A lock cable passes from a flexible housing into a mechanism through an aluminium boss. We need the guide that lines this boss: it seats the housing and lets the bare cable run out below. Annual need: 300.

Zero is the boss's top face. The boss is 7 mm across and has a plain 4.48 mm hole, 7.5 mm deep and open below, with a top edge chamfered to 4.8 mm. The boss travels along a slot only a little wider than itself, so nothing may stand out beyond its 7 mm.

The housing is 2.8 mm in diameter and comes from above; it will be bonded in. The cable is 1.2 mm stranded stainless. Below the boss it swings in one plane, up to 9° to one side and 6° to the other. The cable's end fitting rises to 6 mm below the boss.

A hard pull of 100 N makes the housing push down on the guide equally hard. Sweat and dust are present.

The housing pushes downward, so the guide must not rely on its grip in the hole. A flange 5.6 mm across and 1 mm thick rests on the boss. It bears on about 6.5 mm² outside the chamfer, so 100 N is 15 MPa. The flange stays well inside the boss's outline.

The 4.5 mm body is a light press in the 4.48 mm hole and fills its full 7.5 mm. From above, a 2.9 mm seat takes the housing 4 mm deep, with room for the bond and a 0.8 mm wall round it.

Below the seat the bore narrows to 1.5 mm, which carries the housing's end and leaves the cable free. Its lower mouth opens at 45° over 0.8 mm, which keeps the cable off the bottom edge as it swings. The loaded cable still bends by up to 9° where the bore meets this mouth, and a sharp corner there would wear its strands. This corner is therefore rounded to a 2 mm radius; that takes up 0.8 mm of the bore and as much of the mouth's slope, and both have the room.

All of it is turned from C360 brass, which cuts cleanly in small bores and is kind to the strands.

The model, in CadQuery:

```python
"""Cable guide."""

import cadquery as cq

RING_Z = 28
RECESS_H = 3
EDGE = 0.3
CORK_T = 1.5
BASE_T = 3
LUG_H = 4.5
PLAY = 0.05
CORK_Z = RING_Z + RECESS_H - CORK_T
YOKE_TOP = CORK_Z - BASE_T
CABLE_BORE = 1.5
MOUTH_R = 2  # where the bore meets its lower mouth; the loaded cable bends over it
GUIDE_D = 4.5
GUIDE_FLANGE_D = 5.6
GUIDE_FLANGE_T = 1
GUIDE_SEAT = 4
HOUSING_D = 2.8
GUIDE_Z = CORK_Z + LUG_H


def half_section(*points):
    """The section of a round piece, from points (radius, height); the last corner is rounded to MOUTH_R."""
    return (
        cq.Sketch()
        .polygon([*points, points[0]])
        .vertices(cq.selectors.NearestToPointSelector((*points[-1], 0)))
        .fillet(MOUTH_R)
        .reset()
    )


def guide_section():
    """Its origin is the flange's underside, which rests on the boss's top face; its last point is the corner of bore and mouth."""
    body, flange, seat, foot = GUIDE_D / 2, GUIDE_FLANGE_D / 2, HOUSING_D / 2 + PLAY, YOKE_TOP - GUIDE_Z
    return [(CABLE_BORE / 2 + 0.8, foot), (body - EDGE / 2, foot), (body, foot + 0.5), (body, 0), (flange, 0), (flange, GUIDE_FLANGE_T),
            (seat, GUIDE_FLANGE_T), (seat, GUIDE_FLANGE_T - GUIDE_SEAT), (CABLE_BORE / 2, GUIDE_FLANGE_T - GUIDE_SEAT), (CABLE_BORE / 2, foot + 0.8)]


guide = (
    cq.Workplane("XZ")
    .placeSketch(half_section(*guide_section()))
    .revolve(360, (0, 0, 0), (0, 1, 0))
)

result = guide
```
